An operator works a benchtop robot from this front panel, which carries a touchscreen, six 19 mm buttons and two 22 mm emergency stops, and may be struck with 100 N at a stop. It fills the front between two end pieces whose inner faces are 355 mm either side of the middle; with y rearward from the frame's front face and z from the bench, their outline runs level at z 168 from the frame forward to y -28, down to y -116, z 42, then back to y -90, z 15. The screen's glass is 151.4 × 84.4 with four M3 fixings at ±102.5 and ±51, the stops sit at ±326, four brackets carry it from behind at its ends, ±355, sockets behind the lowest part need access from 165 to 324 on both sides up to z 36, and 150 are needed a year.

The outline is three flats, so one 1.5 mm steel sheet with two bends makes it. Laser and brake need no tool at 150 a year, and steel takes the welded brackets.

The face leans back 35 degrees. Its upper bend turns 55 degrees into a top flange that stops 0.2 short of the frame, and the lower one turns about 79 degrees into the chin. Both bends stiffen the long face. The stops sit 29 from the ends, close to the brackets, so a blow has a short way to the frame.

The sheet is 709.6 long, which leaves 0.2 at each end. Button and stop holes are 0.3 over size, because powder takes about 0.14 off a bore. The screen hangs on studs pressed into 3 mm holes, so no screw heads show in front. Two openings with 14 mm corners bare the sockets. The panel is coated after welding.

The part in build123d (millimetres):

```python
"""Console, drawn about the middle of the screen opening on its front face: x along the panel, y up the slope, z out of the face.

CONSOLE places that origin in the frame's y and the bench's z.
"""

import math
from functools import cache
from build123d import *

UP = (0, 0, 0)
DOWN = (180, 0, 0)


def pair(half, middle=0):
    return middle - half, middle + half


def row(count, pitch, middle=0):
    return tuple(middle + (k - (count - 1) / 2) * pitch for k in range(count))


def oblong(u, v, radius=0):
    return [(a, b, radius) if radius else (a, b) for a, b in ((u[0], v[0]), (u[1], v[0]), (u[1], v[1]), (u[0], v[1]))]


def facing(way, xs, ys, zs):
    """A grid of places whose z axis points out of the face."""
    xs, ys, zs = (v if isinstance(v, tuple) else (v,) for v in (xs, ys, zs))
    return [Location((x, y, z), way) for x in xs for y in ys for z in zs]


def within(frames, places):
    return [frame * at for frame in frames for at in places]


FOOT_H = 15
DECK_Z = 168
DECK_X = 355
SKIN = 1.5
BEND_R = 2
GAP = 0.2
SLOPE, CREST_Y, CREASE_Z, CHIN_Y, SCREEN_Z = 35, -28, 42, -90, 110
CREASE_Y = CREST_Y - (DECK_Z - CREASE_Z) * math.tan(math.radians(SLOPE))
CHIN_ANGLE = math.degrees(math.atan2(CHIN_Y - CREASE_Y, CREASE_Z - FOOT_H))
CONSOLE = Location((0, CREST_Y - (DECK_Z - SCREEN_Z) * math.tan(math.radians(SLOPE)), SCREEN_Z), (90 - SLOPE, 0, 0))
SCREEN_W = 152
SCREEN_H = 85
SCREEN_STUDS = facing(DOWN, pair(102.5), pair(51), -SKIN)  # pressed in, their heads flush with the console
BUTTON_D, STOP_D = 19, 22
BUTTONS = facing(UP, row(3, 48, -201) + row(3, 48, 201), 0, 0)
STOPS = facing(UP, pair(326), 0, 0)
RECESS_X, RECESS_TOP = (165, 324), 36


def block(x, y, z, mode=Mode.ADD):
    """A box between limits."""
    with Locations([(sum(x) / 2, sum(y) / 2, sum(z) / 2)]):
        Box(abs(x[1] - x[0]), abs(y[1] - y[0]), abs(z[1] - z[0]), mode=mode)


def outline(points):
    """A face through corners (u, v) or (u, v, radius)."""
    face = Face(Wire.make_polygon([p[:2] for p in points]))
    for u, v, radius in (p for p in points if len(p) == 3):
        face = face.fillet_2d(radius, [face.vertices().sort_by_distance((u, v, 0))[0]])
    return face


def turned(profile, places=(Pos(),), mode=Mode.ADD):
    """A profile of (diameter, z) revolved about the z axis of each place."""
    section = Face(Wire.make_polygon([(d / 2, 0, z) for d, z in profile]))
    with Locations(*places):
        add(Solid.revolve(section, 360, Axis.Z), mode=mode)


def rod(d, z, places=(Pos(),), mode=Mode.ADD):
    turned([(0, z[0]), (d, z[0]), (d, z[1]), (0, z[1])], places, mode)


def window(places, width, height, depth, radius=0):
    tool = Solid.extrude(outline(oblong(pair(width / 2), pair(height / 2), radius)), (0, 0, -depth))
    with Locations(*places):
        add(tool, mode=Mode.SUBTRACT)


def drill(places, d, depth):
    rod(d, (-depth, 0), places, Mode.SUBTRACT)


def flange(start, end, onward, fold, leg, t, angle=90, radius=BEND_R):
    """A bend and its leg. Start and end lie on the inside of the sheet, where the bend begins; the leg is its straight length."""
    start, along, fold = Vector(start), Vector(end) - Vector(start), Vector(fold)
    hinge = Axis(start + fold * radius, Vector(onward).cross(fold))
    edge = Face(Wire.make_polygon([start, start + along, start + along - fold * t, start - fold * t]))
    way = Vector(onward) * math.cos(math.radians(angle)) + fold * math.sin(math.radians(angle))
    add([Solid.revolve(edge, angle, hinge), Solid.extrude(edge.rotate(hinge, angle), way * leg)])


@cache
def make_console():
    cos, outer, half = math.cos(math.radians(SLOPE)), BEND_R + SKIN, DECK_X - GAP
    top_angle, chin_angle = 90 - SLOPE, SLOPE + CHIN_ANGLE
    top_set, chin_set = (outer * math.tan(math.radians(a / 2)) for a in (top_angle, chin_angle))
    top, bottom = (DECK_Z - SCREEN_Z) / cos - top_set, (CREASE_Z - SCREEN_Z) / cos + chin_set
    chin = math.hypot(CHIN_Y - CREASE_Y, CREASE_Z - FOOT_H) - chin_set - SKIN * 1.3
    with BuildPart() as console:
        block(pair(half), (bottom, top), (-SKIN, 0))
        flange((-half, top, -SKIN), (half, top, -SKIN), (0, 1, 0), (0, 0, -1), -CREST_Y - top_set - GAP, SKIN, top_angle)
        flange((-half, bottom, -SKIN), (half, bottom, -SKIN), (0, -1, 0), (0, 0, -1), chin, SKIN, chin_angle)
        # Two openings in the chin lay the ports bare
        drop = (CREASE_Z - RECESS_TOP) / math.cos(math.radians(CHIN_ANGLE))
        chin_face = CONSOLE.inverse() * Location((0, CREASE_Y, CREASE_Z), (90 + CHIN_ANGLE, 0, 0))
        window(within([chin_face], facing(UP, pair(sum(RECESS_X) / 2), -drop - chin, 1)), RECESS_X[1] - RECESS_X[0], 2 * chin, SKIN + 2, 14)
        window([Pos()], SCREEN_W, SCREEN_H, SKIN, 1)
        drill(BUTTONS, BUTTON_D + 0.3, SKIN)
        drill(STOPS, STOP_D + 0.3, SKIN)
        drill(SCREEN_STUDS, 3, SKIN)
    return console.part


result = make_console()
```
